Under the left forearm pad of a walking trainer lies a carrier that also holds the hand grip and a trunk support. Positions are from the grip's axis, where an M8 screw comes up from below. A bracket flange supports the carrier from 186 to 274 mm behind, and from 8 to 58 mm toward the outside; its two M6 screws are at 205 and 255 mm, 24 mm toward the outside. The trunk support hangs beneath by two M6 hand knobs at 201 and 273 mm, 34 mm toward the user. The pad is 340 × 120 mm and 24 mm thick, centred 139 mm behind the grip, and nothing may be felt through it. A user may lean 600 N on the grip. Indoor use, 200 a year.

Leaning on the grip makes this a cantilever: 600 N × 186 mm = 112 N m at the bracket's front edge. A flat plate 108 mm wide and 6 mm thick sees 172 MPa there on average, below the 235 MPa at which S235 yields, and the grip sinks at least 3 mm. The flange supports only the outer half, so the peak is higher and has to be tested. Without bends or ribs, the pad keeps a plain seat.

The plate is 328 × 108 mm, 6 mm inside the pad all round, so that foam hides its edge. The bracket's screws go in from above and are countersunk flush under the foam. The two knobs come from below, where no nut could be held once the pad is on, so the plate itself has M6 threads, one diameter deep. The grip's screw passes a plain 9 mm hole.

It is laser-cut, then drilled, tapped and countersunk. Its edges are broken, because hands meet them, and it is powder coated.

The model, in CadQuery:

```python
"""Left rest plate.

The origin is the middle of its underside, 139 behind the grip's axis; x runs rearward, y toward the user and z up.
The named positions below are measured from the walker's nose (x) and from its middle plane (y).
"""

import cadquery as cq

CLEAR = {3: 3.4, 4: 4.5, 5: 5.5, 6: 6.6, 8: 9, 10: 11}
PLATE = 6
REST_X, REST_BOLT = 422, 25
REST_Y = 280
REST_MID = 331
REST_PLATE = (328, 108, PLATE, 10)
REST_SCREW_Y = 304
GRIP_X = 192
TRUNK_X = 429
TRUNK_KNOB = 36
TRUNK_KNOB_Y = 246


def countersunk(plate, d):
    """A hole down from each open location for an ISO 10642 screw."""
    return plate.cskHole(CLEAR[d], 2 * 1.12 * d, 90)


def make_left_rest_plate():
    plate = (
        cq.Workplane("XY")
        .box(*REST_PLATE[:3], centered=(True, True, False))
        .edges("|Z")
        .fillet(REST_PLATE[3])
        .faces(">Z")
        .workplane(origin=(0, 0, PLATE))
        .pushPoints([(GRIP_X - REST_MID, 0)])
        .hole(CLEAR[8])
        .pushPoints([(TRUNK_X + way * TRUNK_KNOB - REST_MID, REST_Y - TRUNK_KNOB_Y) for way in (-1, 1)])
        .hole(6)
        .pushPoints([(REST_X + way * REST_BOLT - REST_MID, REST_Y - REST_SCREW_Y) for way in (-1, 1)])
    )
    return countersunk(plate, 6)


result = make_left_rest_plate()
```
